Two short pins, one from above and one from below, form the upright hinge between a rover's bodies. Nothing may cross the space between them, where cables run.

Measured from the outer face of the plate that holds the pin:
- plate 12 mm thick, bore 20 mm, three M4 threads on a 33 mm circle;
- a polymer bush, 20 mm bore, from 12.1 to 28.6 mm deep;
- above only, an angle sensor's face at 29.6 mm, which reads a 6 x 3 mm magnet turning with the pin.

The hinge swings 25 degrees each way. Worst load: 2.3 kN sideways on each pin. Grease isn't wanted, since dust would stick to it. The pins go into their plates from outside, and come out the same way. Four a year.

A dry polymer bush wants a smooth, rust-free partner, so I turn the pin from stainless 303. The shank is 19.95 mm, a slip fit in plate and bush, and 28.6 mm long. It fills the bush and stops 1 mm before the sensor.

The load acts in the middle of the bush, about 9 mm from the plate: 2.3 kN x 9 mm = 21 N m, or 27 MPa in the shank. The bush sees about 8 MPa. So bending doesn't govern; the bush's bore does.

A head 44 mm across and 4 thick lies on the plate and takes three M4 screws, which keep the pin from turning or dropping out and let it be drawn outward. The tip has a recess of 6.1 x 3 mm for the magnet. Only the upper pin uses it, but one part then serves both places.

The part in build123d (millimetres):

```python
"""Yaw pin."""

import math
from build123d import *

CLEAR = {3: 3.4, 4: 4.5, 5: 5.5, 6: 6.6, 8: 9}
SLIP = 0.05  # off the diameter of a spigot
LEAD = 0.5  # lead-in chamfer
DOWN = (Align.CENTER, Align.CENTER, Align.MAX)


def ring_of(diameter, count, first=0.0, step=None):
    """Points on a bolt circle."""
    turns = [math.radians(first + k * (step or 360 / count)) for k in range(count)]
    return [(diameter / 2 * math.cos(t), diameter / 2 * math.sin(t)) for t in turns]


JOINT_HALF_H = 87
JOINT_PLATE_T = 12
JOINT_IN_H = JOINT_HALF_H - JOINT_PLATE_T
YAW_PIN_D = 20
BUSH_FLANGE_T = 1.5
PIN_SCREWS = ring_of(33, 3, 60)
FORK_HALF_H = JOINT_IN_H - BUSH_FLANGE_T - 0.1
FORK_ARM_T = 16


def broken(points):
    """A turned outline of (diameter, z) or (diameter, z, chamfer), with its chamfers drawn out."""
    out = []
    for k, (d, z, *size) in enumerate(points):
        if not size:
            out.append((d, z))
            continue
        for d2, z2, *_ in (points[k - 1], points[(k + 1) % len(points)]):
            share = size[0] / math.hypot((d2 - d) / 2, z2 - z)
            out.append((d + (d2 - d) * share, z + (z2 - z) * share))
    return out


def half_section(points):
    with BuildSketch(Plane.XZ) as section:
        with BuildLine():
            Polyline([(d / 2, z) for d, z in broken(points)], close=True)
        make_face()
    return section.sketch


def on(points, z=0.0):
    return [Pos(x, y, z) for x, y in points]


def holes(places, d, depth):
    """Holes that run from each place along its -z."""
    with Locations(*places):
        Cylinder(d / 2, depth, align=DOWN, mode=Mode.SUBTRACT)


FORK_INSIDE = FORK_HALF_H - FORK_ARM_T
PIN_L, PIN_HEAD_D, PIN_HEAD_T, MAGNET_SIZE = JOINT_HALF_H - FORK_INSIDE - 1, 44, 4, (6, 3)
PIN_OUT = [(PIN_HEAD_D, PIN_HEAD_T, LEAD), (PIN_HEAD_D, 0), (YAW_PIN_D - SLIP, 0), (YAW_PIN_D - SLIP, -PIN_L, 1)]
PIN_IN = [(MAGNET_SIZE[0] + 0.1, -PIN_L), (MAGNET_SIZE[0] + 0.1, MAGNET_SIZE[1] - PIN_L), (0, MAGNET_SIZE[1] - PIN_L), (0, PIN_HEAD_T)]

with BuildPart() as pin:
    revolve(half_section(PIN_OUT + PIN_IN), Axis.Z)
    holes(on(PIN_SCREWS, PIN_HEAD_T), CLEAR[4], PIN_HEAD_T)

result = pin.part
```
